Cables cross a moving slide from one drag chain to another, beside the left edge of its 25 mm steel plate. They need a support there.
- Seven cables and hoses, 5 to 9 mm thick, lie side by side, level with the plate's underside. They take up 54 mm, starting 8 mm out from its edge.
- Two motor cables, 7 and 9 mm, run underneath the support.
- All must be tied down; they are bent by the chains thousands of times a day.
- The plate's underside can be drilled and tapped. Milled seats for other parts leave 406 mm free along the edge.
- A motor on the slide above travels along this edge. From 72 mm out, its flange passes 2 mm above the level of the plate's underside.
- The cables pass over both ends of the support and mustn't chafe. Bought edge strip is available for 3 mm sheet.
- Make 150 a year, for a place with weld spatter.

The cables need a flat floor, so a flat sheet under the plate is enough. It is laser-cut from 3 mm S235, the thickness that the edge strip clips onto, and needs no bends.

The sheet is 100 mm wide. Of that, 26 mm lies under the plate for the screws, and 74 mm stands out, which covers the 62 mm that the cables reach. The last 2 mm pass under the motor's flange with 2 mm to spare, so the outer edge must stay flat, without a rim or edge strip. At 360 mm long it fits between the milled seats with 23 mm free at each end.

Three rows of holes, 150 mm apart, are all 6.6 mm. In each row one hole takes an M6 screw, 14 mm inside the plate's edge. The other two, 62 mm apart, take a cable tie round the bundle, and serve the cables underneath too. The corners are rounded to 5 mm, and all edges must be deburred after cutting, in the holes too, so that nobody is cut when reaching in and the ties don't wear through.

The part in FreeCAD (millimetres):

```python
"""Cable shelf. x = 0 is the middle of the slide's plate, which is 280 mm wide, so its left edge lies at x = -140; y = 0 is midway between the milled seats. The face at z = 3 lies against the plate's underside."""

import FreeCAD as App
import Part
from FreeCAD import Vector

CLEAR = {4: 4.5, 5: 5.5, 6: 6.6, 8: 9, 10: 11}  # ISO 273 medium
CROSS_W = 280
SHEET_T = 3
SHEET_LAP = 26
SHEET_SCREW_X = -126
SHELF_X, SHELF_L, SHELF_PITCH, SHELF_TIES = -214, 360, 150, (-145, -207)


def row(count, pitch, centre=0):
    return [centre + (k - (count - 1) / 2) * pitch for k in range(count)]


SHELF_SCREWS = [(SHEET_SCREW_X, y) for y in row(3, SHELF_PITCH)]
SHEET_EDGE = SHEET_LAP - CROSS_W / 2

flat = Part.makeBox(SHEET_EDGE - SHELF_X, SHELF_L, SHEET_T, Vector(SHELF_X, -SHELF_L / 2, 0))
upright = [e for e in flat.Edges if abs(e.Vertexes[0].Z - e.Vertexes[-1].Z) > SHEET_T / 2]
flat = flat.makeFillet(5, upright)

holes = [Part.makeCylinder(CLEAR[6] / 2, SHEET_T + 2, Vector(x, y, -1))
         for screw, y in SHELF_SCREWS for x in (screw, *SHELF_TIES)]

result = flat.cut(holes)
Part.show(result)
```
